A long steel tray has an open floor: two inward flanges, 5 mm thick, with a 360 mm gap between them. At two places a cross beam for the load rails hangs under the tray, and there the gap needs filling so that the beam's bolts have something to bear on.

Measure from the middle of the gap and the beam's centreline. The M8 bolts stand 20 mm to one side of that line at ±145 mm, and 20 mm to the other side at ±162 mm. Their washers are 16 mm across. Below, an 8 mm steel strap, 100 mm wide, laps both flanges and has to lie flat; it is welded along its edges and carries the load on to the tray's walls. The four bolts of one beam pull down with up to 3.0 kN together: the rails carry 4.9 kN, its centre may lie 150 mm off the tray's middle, and the beams are 1300 mm apart. 80 a year, painted, indoors.

The strap below must touch flanges and filler alike, so this plate has to be flush with the flanges: 5 mm S235, the same as the tray, laser-cut and welded in.

It is 360 mm long to fill the gap and 110 mm wide. That leaves 5 mm beyond the strap on each side, a ledge for the fillet weld that joins the two. Once welded, flat and strap bend together as 13 mm of steel. For the same width that is (13/8)² = 2.6 times the section modulus of the strap alone.

Four 9 mm holes pass the M8 bolts at ±145 and ±162 mm. A 16 mm washer covers each with 3.5 mm to spare all round. The outer holes keep 18 mm from their centres to the weld at the flange, so the washers sit clear of it.

CAD program (CadQuery, mm):

```python
"""Cross flat. Origin in a lower corner, x along the tray, y across the gap; the gap's middle on the beam's centreline is at x = 55, y = 180."""

import cadquery as cq

SIDES = (-1, 1)
CLEARANCE = {3: 3.4, 4: 4.5, 5: 5.5, 6: 6.6, 8: 9, 10: 11, 12: 13.5}
TRAY_W = 470
TRAY_T = 5
TRAY_FLANGE = 55
TRAY_GAP = TRAY_W - 2 * TRAY_FLANGE
CROSS_FLAT_W = 110
PROFILE = 40
CROSS_BOLTS = [(side * x, side_y * y) for side_y in SIDES for side, x, y in ((-1, PROFILE / 2, 145), (1, PROFILE / 2, 162))]
length = CROSS_FLAT_W
width = TRAY_GAP
thickness = TRAY_T
holes = [(CROSS_FLAT_W / 2 + x, TRAY_GAP / 2 + y) for x, y in CROSS_BOLTS]

result = (
    cq.Workplane("XY")
    .rect(length, width, centered=False)
    .pushPoints(holes)
    .circle(CLEARANCE[8] / 2)
    .extrude(thickness)
)
```
